The inlet pipe of a vertical water turbine's case rests on a foot plate. We need the upright rib between them. The plate's second rib stands under the next section of the case and is cut to that. Heights are from the plate's top face, distances from a vertical plane through the pipe's axis, positive away from the turbine shaft.

- The pipe is 312.7 mm outside with a 6.35 mm wall. Its axis is 309 mm up and crosses the rib 1.5° out of square.
- The foot plate reaches from −8 to +124 mm.
- A web 145 mm high joins the pair. It meets the rib's face at −2 mm on the plate and leans 7° toward the shaft.
- The set weighs up to 490 kg, plus about 150 kg of water. On an uneven floor it may rock on two feet, so one rib takes 640 × 9.81 / 4 = 1.6 kN.
- The hut is damp.
- We build 100 a year.

The plate lies mostly outboard of the pipe's axis, so the rib has to lean in under the pipe. Its base is 128 mm long and leaves 2 mm of plate at each end. Its top runs from 45 mm inside the pipe's axis to 98 mm outside. That takes in the pipe's lowest point and some of both flanks, so the pipe lies in a saddle.

The top edge follows the pipe with 0.1 mm to spare for fit-up, and stands 152 mm high at its lowest and 187 mm at its outer end. A laser cuts this curve as easily as a straight edge, so the rib is a flat blank of S235, welded in and painted.

I use 6.35 mm plate, the same as the pipe's wall, so that the weld heats both alike. Load doesn't set it. Even under the pipe's axis, 58 mm off the middle of the base, it gives only 1,600 / (128 × 6.35) + 1,600 × 58 / (6.35 × 128² / 6) = 7 MPa.

CAD program (build123d, mm):

```python
"""Foot rib 1. Its top edge is cut to the underside of the inlet pipe.
X = 0 is the middle of the base, 58 mm outside the pipe's axis, and X points away from the turbine shaft; Z = 0 is the foot plate's top face."""

import functools
import math
from build123d import *

PLATE_6 = 6.35
PLATE_19 = 19.05
WELD_GAP = 0.1
CASE_Z = 328
INLET_R = 150 + PLATE_6
INLET_Y = 438
SEAMS = [  # wrap angle, radius to the section's middle, outside radius of the section
    (0, INLET_Y, INLET_R), (13, 433, 153), (34.5, 425, 148), (54.5, 418, 141), (74.5, 413, 135), (95, 409, 128),
    (117, 408, 125), (138, 408, 121), (158, 405, 116), (178, 402, 112), (198, 399, 108), (218, 396, 103),
    (238, 392, 98), (258, 388, 92), (278, 385, 87), (304, 376, 82), (347, 350, 76)]
SHELLS = len(SEAMS) - 1
FLANGE_X = 531
PIPE_END_X = FLANGE_X + 9
FEET = [(498, 395, 538), (456, 350, 486), (437, 340, 470), (425, 338, 452)]
FOOT_START = -88.5
RIB_SPAN, RIB_FOOT = 126, 128


def up(z, turn=0):
    return Pos(0, 0, z) * Rot(0, 0, turn)


def seam_middle(k):
    wrap, reach, _ = SEAMS[k]
    return Vector(0, -reach, CASE_Z).rotate(Axis.Z, -wrap)


@functools.cache
def cone(n):
    """Frame (X downstream, Y outward), length, first radius and half angle of shell n; 0 is the inlet pipe.
    Neighbours touch one sphere at their seam, so they meet in a flat mitre."""
    start, r = (seam_middle(n - 1), SEAMS[n - 1][2]) if n else (Vector(PIPE_END_X, -INLET_Y, CASE_Z), INLET_R)
    run = seam_middle(n) - start
    return Plane(start, x_dir=run, z_dir=(0, 0, 1)), run.length, r, math.asin((r - SEAMS[n][2]) / run.length)


def cone_radius(n, x, depth=0):
    _, _, r, taper = cone(n)
    return (r - depth) / math.cos(taper) - x * math.tan(taper)


@functools.cache
def mitre(k):
    """The plane of seam k, facing downstream."""
    (before, _, _, a), (after, _, r, b) = cone(k), cone(k + 1)
    way = before.x_dir / math.cos(a) + after.x_dir / math.cos(b)
    return Plane(after.origin + way * (r * (math.tan(a) + math.tan(b)) / way.dot(way)), x_dir=(0, 0, 1), z_dir=way)


def belly(point):
    """Height of the case's underside over a point of the floor."""
    past = lambda k: (point - mitre(k).origin).dot(mitre(k).z_dir) >= 0
    n = min((n for n in range(SHELLS) if (n == 0 or past(n - 1)) and not past(n)), key=lambda n: abs(cone(n)[0].to_local_coords(point).Y))
    local = cone(n)[0].to_local_coords(point)
    return CASE_Z - math.sqrt(cone_radius(n, local.X) ** 2 - local.Y ** 2)


def foot_place(k):
    return up(0, FOOT_START - 360 / len(FEET) * k) * Pos(FEET[k][0], 0, 0)


def rib_place(n):
    """Ribs 1 and 2 stand on the first foot, 3 and 4 on the second, and so on."""
    return foot_place((n - 1) // 2) * Pos(0, (RIB_SPAN - PLATE_6) / 2 * (1 if n % 2 else -1), PLATE_19)


n = 1

reach, inner, outer = FEET[(n - 1) // 2]
xs = [inner - reach + (outer - inner) * k / 12 for k in range(13)]
saddle = [(x, min(belly((rib_place(n) * Pos(x, y, 0)).position) for y in (-PLATE_6 / 2, 0, PLATE_6 / 2)) - PLATE_19 - WELD_GAP) for x in xs]
with BuildPart() as rib:
    with BuildSketch(Plane.XZ):
        with BuildLine():
            Spline(saddle)
            Polyline(saddle[-1], (RIB_FOOT / 2, 0), (-RIB_FOOT / 2, 0), saddle[0])
        make_face()
    extrude(amount=PLATE_6 / 2, both=True)

result = rib.part
```
